Cables and an air hose pass through the middle of a robot's forearm reducer. This tube keeps them off its fast input shaft and keeps grease off them. Datum: end face of the reducer's output, measured back toward the motor side; mm.

- Output: bore 25, three M3 threads on a 36 circle in its end face. In front of it there is room 50 across.
- Input shaft round the tube: bore 27, up to 5,467 rpm.
- A lip seal for a 25 mm shaft stands still at 82 to 89; the housing ends at 89.
- The tube turns with the output, ±200° at up to 410°/s.
- Lines: one of 8, two of 6, one of 4; one of the 6 mm lines has a plug of 17.5, the other a socket of 15, and both lead through the tube. They twist and rub.
- Each robot has one; 200 a year.

Lines that twist against a wall want a smooth, slippery one, and the seal runs at only about 0.09 m/s. Acetal suits both, and turns cleanly from bar.

The space is narrow. Outside, 24.9 mm fits the output's bore and the seal, and leaves about 1 mm to the spinning shaft. Inside, a 21 mm bore lets the 17.5 mm plug pass, but only while it is empty: beside a 6 mm line the plug would need 23.5 mm, and the socket all 21. So the plug goes first, and the other lines follow with bare ends; the socket is fitted afterwards. That leaves a wall of just under 2 mm, which is enough because the tube carries no load.

A flange, 46 mm across and 3 mm thick, lies on the output's end face with three M3 screws, so the tube turns with the forearm and the seal always meets a slow surface. Screwed down dry, the flange would let grease creep along the 0.05 mm gap round the tube and out to the lines. So its back gets a 1 mm bead of sealant, inside the screw holes, before it is screwed down. The sealant is a grease-proof kind that never sets: little bonds to acetal, and the tube still comes out again. The tube is 98 mm long and ends 6 mm past the housing, so the seal runs on its full diameter and not on the tapered tip. Both mouths of the bore are bevelled, because that is where cables chafe.

The part in OpenSCAD (millimetres):

```openscad
// J4 cable tube. z = 0 is the flange's front face, and z runs toward the motor side; the output's end face, the brief's datum, is at z = 3.

$fn = 96;
eps = 0.01;

CLEARANCE_3 = 3.4;
J4_MOTOR_X = 216;
J4_FACE_X = 302;
J4_SEAL = [25, 35, 7];
J4_TUBE_BORE = 21;
J4_TUBE_FLANGE = 46;
J4_TUBE_CIRCLE = 36;

// Places its children on a bolt circle.
module ring(d, count, start = 0) {
    for (k = [0 : count - 1])
        rotate([0, 0, start + 360 * k / count])
            translate([d / 2, 0, 0])
                children();
}

// A solid of revolution about Z through [diameter, z].
module spun(outline) {
    rotate_extrude()
        polygon([for (p = outline) [p[0] / 2, p[1]]]);
}

function flanged_tube(outside, bore, flange, thick, length) = [
    [bore + 2, 0],
    [flange, 0],
    [flange, thick],
    [outside, thick],
    [outside, length - 2],
    [outside - 1, length],
    [bore + 1, length],
    [bore, length - 1],
    [bore, 1]
];

J4_TUBE_THICK = 3;
J4_TUBE_END = J4_FACE_X + 6;
J4_TUBE_OUTLINE = flanged_tube(J4_SEAL[0] - 0.1, J4_TUBE_BORE, J4_TUBE_FLANGE, J4_TUBE_THICK, J4_TUBE_END - J4_MOTOR_X + 6);

// Fitted with a 1 mm bead of non-setting sealant on the flange's back, inside the screw holes, against grease
module tube() {
    difference() {
        spun(J4_TUBE_OUTLINE);
        ring(J4_TUBE_CIRCLE, 3)
            translate([0, 0, -eps])
                cylinder(d = CLEARANCE_3, h = J4_TUBE_THICK + 2 * eps);
    }
}

tube();
```
